A hand knob is tightened against the top of a centrifuge rotor, and something has to lie between the two so that it turns smoothly and neither anodised aluminium face is scored. The lower face is 40 mm across, with a 12 mm central hole chamfered to 13 mm and four 6 mm screw wells on a 32 mm circle. The knob's flat face runs from 20.5 to 42 mm diameter, and an O-ring of 11.5 mm bore and 3 mm cord presses down inside it. An 11.95 mm shank passes through the middle, turning and sliding. The clamp force reaches 4.5 kN when a strong hand tightens it. It runs at 4 °C, meets ethanol and is autoclaved at 121 °C; we need 100 a year.

Low friction without grease, at 121 °C and in ethanol, points to PTFE. The faces share about 820 mm² once the screw wells are taken off, so 4.5 kN gives 5.5 MPa. PTFE will creep slowly at that pressure, but a normal hand applies half the force or less.

It is a plain ring turned and parted from rod, since a mould makes no sense for 100 a year. The 42 mm outside covers the whole lower face and all four wells. The 12.3 mm bore leaves 0.175 mm a side round the shank, so it does not bind, yet still gives the O-ring a full seat. Only the shank centres the ring, so the two may touch lightly, which does PTFE no harm. It is 2.5 mm thick throughout, with two flat faces and no right way up.

CAD program (OpenSCAD, mm):

```openscad
// Thrust washer.

$fn = 96;

washer_d = 42;
washer_bore = 12.3;
washer_h = 2.5;

module washer() {
    linear_extrude(height = washer_h)
        difference() {
            circle(d = washer_d);
            circle(d = washer_bore);
        }
}

washer();
```
